- Presses a plastic lid onto a box. It sits round the suction cup that brings the lid.
- Datum: the underside of the arm that carries the cup, on the cup's axis. The arm ends 15 mm to the left of the axis and has two 3.4 mm holes, 12 mm in front of the axis and 12 mm behind.
- The cup is 16 mm in diameter. Its lip hangs 11 mm below the datum and can give way upwards by 3 mm.
- With the arm fully down, a lid waiting to be picked up lies 10 mm below the datum. It must not be pressed there.
- With the arm fully down over a closed box, the lid's top would be 7 mm below the datum. The arm must stall on it before that.
- Force: up to 94 N. The lid is 45 mm square.
- 30 a year.

The length decides whether this part works. It must be under 10 mm, to spare a waiting lid, and over 7 mm, to reach the box. It must also be over 11 - 3 = 8 mm, or the cup would come to the end of its give first and take the force. At 9.5 mm it stays 0.5 mm above the waiting lid and meets the closed box with 2.5 mm of stroke left. Most of the window goes to the pressing side, where box height and the arm's flexing use it up.

The cup's lip hangs 1.5 mm lower than the ring. It can give way by 3 mm, so it retreats and the ring takes the force.

A ring loads the lid evenly round the cup. The bore is 18 mm, 1 mm clear of the cup all round, and the outside is 30 mm, flush with the arm's end. Less its chamfer and screw holes, its face of 410 mm² presses with 94 / 410 = 0.23 MPa, which does not mark plastic.

It is turned from 6061 bar. Two M3 threads run through the middle of the 6 mm wall, for screws from above.

CAD program (CadQuery, mm):

```python
"""Press ring. z = 0 lies against the arm's underside, and z points down."""

import cadquery as cq

PRESS_RING, PRESS_RING_SCREWS = (30, 18, 9.5), (-12, 12)

d, bore, length = PRESS_RING

ring = (
    cq.Workplane("XY")
    .circle(d / 2)
    .extrude(length)
    .faces(">Z")
    .edges()
    .chamfer(0.3)
    .faces(">Z")
    .workplane()
    .hole(bore)
    .pushPoints([(0, y) for y in PRESS_RING_SCREWS])
    .hole(3)
)

result = ring
```
